Where a robot's wrist wiring leaves the hollow forearm drive, it must be anchored beside the axis at both ends of the drive.

- Mounting: a flat end face with two M3 threads, 35 mm apart across the joint axis.
- The wiring comes out through an 18 mm bush on the axis, which must stay open.
- Bundle: 5 mm thick, to be strapped about 30 mm from the axis, with its centre 15.5 mm above the face.
- The joint turns ±190°, so the bundle tugs and twists at the strap, which must not creep along.
- Dry interior, no upkeep.
- 2,000 a year.

The strap point lies both outside and above the mounting face, so the bracket is a flat ring with a stepped arm: one laser-cut blank of 1.52 mm S355, bent twice and zinc plated. At this number no press tool is needed.

The ring is 42 mm outside and 27 mm inside, which leaves the bush clear by 4.5 mm all round. The arm is 12 mm wide, rises just outside the ring and ends in a shelf 13 mm above the face. A 5 mm bundle lying on it has its centre at 15.5 mm.

At 30.5 mm from the axis, a notch 4 mm long and 2.5 mm deep on each edge leaves a 7 mm neck. The cable tie lies in the notches and cannot creep along the shelf. The bends have an inner radius of one sheet thickness.

The part in CadQuery (millimetres):

```python
"""Tie bracket."""

import cadquery as cq

CLEARANCE = {2: 2.4, 2.5: 2.9, 3: 3.4, 4: 4.5, 5: 5.5, 6: 6.6, 8: 9, 10: 11, 12: 12.3}
TIE_T, TIE_RING, TIE_BORE, TIE_PCD, TIE_LEG, TIE_H, TIE_END, TIE_AT, TIE_W, TIE_NECK, TIE_NOTCH = 1.52, 42, 27, 35, 23, 13, 35, 30.5, 12, 7, 4


def bent_strip(corners_of_section, thickness, width, bends, plane):
    """Extrudes a sheet's section; bends are its (inner, outer) corners, rounded to one and two thicknesses."""
    section = cq.Workplane(plane)
    strip = section.polyline(corners_of_section).close().extrude(width / 2, both=True)
    for pair in bends:
        for corner, radius in zip(pair, (thickness, 2 * thickness)):
            spot = section.plane.toWorldCoords(corners_of_section[corner]).toTuple()
            strip = strip.edges(cq.selectors.NearestToPointSelector(spot)).fillet(radius)
    return strip


leg, under = TIE_LEG + TIE_T, TIE_H - TIE_T
strip = bent_strip([(0, 0), (leg, 0), (leg, under), (TIE_END, under), (TIE_END, TIE_H), (TIE_LEG, TIE_H), (TIE_LEG, TIE_T), (0, TIE_T)],
                   TIE_T, TIE_W, [(6, 1), (2, 5)], "XZ")
bracket = (
    cq.Workplane("XY")
    .circle(TIE_RING / 2)
    .extrude(TIE_T)
    .union(strip)
    .pushPoints([(0, 0)])
    .circle(TIE_BORE / 2)
    .cutBlind(TIE_T)
    .pushPoints([(0, TIE_PCD / 2), (0, -TIE_PCD / 2)])
    .circle(CLEARANCE[3] / 2)
    .cutBlind(TIE_T)
    .pushPoints([(TIE_AT, TIE_W / 2), (TIE_AT, -TIE_W / 2)])
    .rect(TIE_NOTCH, TIE_W - TIE_NECK)
    .cutBlind(TIE_H)
)

result = bracket
```
